This base, its underside 73 mm above the floor, carries a 17 kg serving robot, 2 kg of food and a 100 N lean; 30 are made a year. From mid-axle (x left, y back, mm), M5 joints take posts (±97.5; −94.5/142.5), each with a 3 mm dowel at +4.5, +4.5, feet (±54; −143/−155), a castor (42 square at 0, −170) and wheel blocks (±91/±105; ±19); M4 pillars (±60, −131; ±117, −66/120), castor bridge (±52; 50/150), battery cradle (±101; 42/110) and sensor bars (±76, −131; ±63, 160); M3 a tag reader (±50, −62), kept clear of metal, and sonar brackets (0, −181; ±44, −166, 12° out; ±76, 168, 8° in; holes ±8, 13 ahead). Gearboxes 42 wide reach x ±45, wheels (100 x 25) stand at ±130, grommets of 25 at (±122; −114/158), a castor arm 73 wide swings behind y 60, and a drain hose of 9 comes down through the plate at (−81, 92.75).

Nearly every neighbour meets this plate at one level, so it stays flat: laser-cut 5052-H32, with no bends to spoil the hole positions.

It is 4 mm thick. That gives an M4 thread one diameter of length, so pillars, bridge, cradle and sensor bars screw straight in. Wheel blocks and castor get 6.4 mm holes for pressed-in M5 nuts, because their screws come from below. The posts have 5.2 mm holes, and a tight dowel hole beside each, cut small and then reamed to 2.97 mm, stops the post from turning.

One 94 x 46 mm opening passes both gearboxes with 2 mm to spare. The sides are notched to x ±115, which is 2.5 mm inside the wheels. From y 57 back, a slot 76.8 mm wide leaves the castor arm 2 mm on each side.

An 84 x 68 mm window over the tag reader keeps metal away from its field and lets air in. Two more slots, 24 x 104 mm, flank the castor arm. The right-hand one passes the drain hose, 0.5 mm from its outer edge. Hands reach the plate, so its cut edges are broken by 0.3 mm on both faces, which spares the hose too.

The part in build123d (millimetres):

```python
"""Chassis."""

import math
from build123d import *

DECK_Z = 77
DECK_T = 4
CLEAR = {3: 3.4, 4: 4.5, 5: 5.5, 6: 6.6}  # clearance holes
CLINCH = {3: (4.2, 6.3, 1.5), 4: (5.4, 7.9, 2), 5: (6.4, 8.7, 2), 6: (8.7, 11, 4)}  # shank, body, height
UNDER_Z = DECK_Z - DECK_T
GEARBOX = 42
GEARBOX_X = 45
BLOCK_SCREWS = [(x, y) for x in (91, 105) for y in (-19, 19)]
NOSE_CASTOR_Y = -170
CASTOR_PITCH = 42
FOOT_X = 54
FOOT_YS = (-143, -155)
FOOT_SCREWS = [(s * FOOT_X, y) for s in (1, -1) for y in FOOT_YS]
ARM_HALF = 36.4
ARM_Y0 = 60
BRIDGE_SCREWS = [(s * 52, y) for s in (1, -1) for y in (50, 150)]
CHASSIS = [(40, -204, 15), (72, -184, 15), (92, -158, 20), (146, -132, 14), (146, -102, 12), (126, -82, 12), (126, -54, 4), (115, -54, 4), (115, 54, 4), (126, 54, 4),
           (126, 128, 12), (142, 144, 12), (142, 176, 14), (95, 191, 15), (ARM_HALF + 2, 188, 3), (ARM_HALF + 2, ARM_Y0 - 3, 3)]
GROMMET_X = 122
GROMMET_YS = (-114, 158)
GROMMET_D = 25
GROMMETS = [(s * GROMMET_X, y) for y in GROMMET_YS for s in (1, -1)]
BAR_HANGERS = [[(s * x, y) for s in (1, -1)] for x, y in ((76, -131), (63, 160))]
TAG_Y = -62
READER_PITCH = 100
SONARS = [(0, -181, 0), (44, -166, 12), (-44, -166, -12), (76, 168, 188), (-76, 168, 172)]  # x and y of the bracket's bend, and its turn from the front
SONAR_FOOT = 18
SONAR_SCREWS = [(x, 5 - SONAR_FOOT) for x in (-8, 8)]
CRADLE_SCREWS = [(s * 101, y) for s in (1, -1) for y in (42, 110)]
POST_X = 97.5
POST_YS = (-94.5, 142.5)
POST_HOLE = 5.2
POST_PIN = 3
POST_PIN_AT = (4.5, 4.5)
POSTS = [(s * POST_X, y) for y in POST_YS for s in (1, -1)]
PILLARS = [(s * x, y) for x, y in ((60, -131), (117, -66), (117, 120)) for s in (1, -1)]
TIGHT = 0.03


def whole(half):
    """Both sides of an outline that is given for u >= 0."""
    return [*half, *((-u, v, r) for u, v, r in reversed(half) if u)]


def outline(corners, inset=0):
    """A face from its corners, drawn in by inset."""
    points, turns = [Vector(u, v) for u, v, _ in corners], []
    for k, (_, _, r) in enumerate(corners):
        a, b = (points[k] - points[k - 1]).normalized(), (points[(k + 1) % len(points)] - points[k]).normalized()
        bend = math.atan2(a.cross(b).Z, a.dot(b))
        corner = points[k] + Vector(-a.Y - b.Y, a.X + b.X).normalized() * (inset / math.cos(bend / 2))
        radius = max(r - math.copysign(1, bend) * inset, 0.5) if r > 0 else 0
        run = radius * abs(math.tan(bend / 2)) if r > 0 else -r
        turns.append((corner - a * run, corner + b * run, -math.copysign(radius, bend)))
    with BuildSketch() as face:
        with BuildLine():
            for (start, end, radius), following in zip(turns, turns[1:] + turns[:1]):
                if radius:
                    RadiusArc(start, end, radius)
                elif start != end:
                    Line(start, end)
                if following[0] != end:
                    Line(end, following[0])
        make_face()
    return face.sketch.face()


def level(z):
    return Plane.XY.offset(z)


def spots(plane, points):
    return Locations([plane * Pos(u, v) for u, v in points])


def square(pitch, centre=(0, 0)):
    return [(centre[0] + a * pitch / 2, centre[1] + b * pitch / 2) for a in (1, -1) for b in (1, -1)]


def pair(pitch, centre):
    return [(centre[0] + a * pitch / 2, centre[1]) for a in (1, -1)]


def shifted(points, by):
    return [(u + by[0], v + by[1]) for u, v in points]


def turned_round(points, degrees=180):
    return [tuple(Vector(p).rotate(Axis.Z, degrees))[:2] for p in points]


def sonar_places():
    return [Pos(x, y, DECK_Z) * Rot(0, 0, turn) for x, y, turn in SONARS]


with BuildPart() as chassis:
    with BuildSketch(level(UNDER_Z)):
        add(outline(whole(CHASSIS)))
        RectangleRounded(2 * GEARBOX_X + 4, GEARBOX + 4, 3, mode=Mode.SUBTRACT)
        with Locations(GROMMETS):
            Circle(GROMMET_D / 2, mode=Mode.SUBTRACT)
        with Locations((0, TAG_Y - 8)):
            RectangleRounded(84, 68, 14, mode=Mode.SUBTRACT)  # lets air in, and keeps metal away from the tag reader
        with Locations([(s * 74, 92) for s in (1, -1)]):
            RectangleRounded(24, 104, 10, mode=Mode.SUBTRACT)
    extrude(amount=DECK_T)
    top = level(DECK_Z)
    with spots(top, POSTS):
        Hole(POST_HOLE / 2)
    with spots(top, shifted(POSTS, POST_PIN_AT)):
        Hole((POST_PIN - TIGHT) / 2)
    with spots(top, FOOT_SCREWS):
        Hole(CLEAR[5] / 2)
    with spots(top, square(CASTOR_PITCH, (0, NOSE_CASTOR_Y)) + BLOCK_SCREWS + turned_round(BLOCK_SCREWS)):
        Hole(CLINCH[5][0] / 2)
    with spots(top, PILLARS + BRIDGE_SCREWS + CRADLE_SCREWS + BAR_HANGERS[0] + BAR_HANGERS[1]):
        Hole(2)
    with spots(top, pair(READER_PITCH, (0, TAG_Y))):
        Hole(CLEAR[3] / 2)
    with Locations([place * Pos(x, y) for place in sonar_places() for x, y in SONAR_SCREWS]):
        Hole(1.5)

result = chassis.part
```
